- A short post inside a toy robot's chest. It holds up the beam that carries the shoulders.
- Datum: the top face of the steel member below, which is 25 mm wide.
- The shoulder beam, 15 mm square, has its underside 42 mm above that face and lies crosswise, centred on the post.
- Another crossbar stands 15 mm behind the post's axis.
- A slot in the chest floor leaves 16 mm either side of the axis.
- Load: a child leans on a shoulder with 150 N, down or rearward, 185 mm out from the middle. Count on no help from the plastic body.
- Both neighbours are welded steel, coated together with this piece in an oven.
- 20,000 a year.

A downward push on one shoulder bends the post with 150 × 0.185 = 28 N m. A rearward one twists it by the same amount. Square tube of 15 mm with a 1.2 mm wall takes the first at about 125 MPa, beside its vent hole, and the second at about 61 MPa of shear. S235 yields at 235 MPa, so a heavier section gains nothing.

The tube is as wide as the beam above it, and it leaves 5 mm of the lower member on each side for the weld. It also stays 7.5 mm clear of the crossbar behind.

It is sawn square to 42 mm from stock. The two welds close both ends, so a 3.3 mm hole in one side wall lets hot air out during welding and in the coating oven.

CAD program (CadQuery, mm):

```python
"""Riser."""

import cadquery as cq

SHOULDER_Z = 774
STEEL_PILOT = 3.3
STEM_SIZE = 25
BAR = 15
TUBE_CORNER = 2
TUBE_WALL = 1.2
STEM_Z = 712

RISER_Z = STEM_Z + STEM_SIZE / 2
VENT_AT = 20  # tubes that welding shuts at both ends are vented
LENGTH = SHOULDER_Z - BAR / 2 - RISER_Z
BORE = BAR - 2 * TUBE_WALL

bore = (
    cq.Workplane("XY")
    .rect(BORE, BORE)
    .extrude(LENGTH)
    .edges("|Z")
    .fillet(TUBE_CORNER - TUBE_WALL)
)
vent = cq.Workplane("YZ").center(0, VENT_AT).circle(STEEL_PILOT / 2).extrude(BAR)

result = (
    cq.Workplane("XY")
    .rect(BAR, BAR)
    .extrude(LENGTH)
    .edges("|Z")
    .fillet(TUBE_CORNER)
    .cut(bore)
    .cut(vent)
)
```
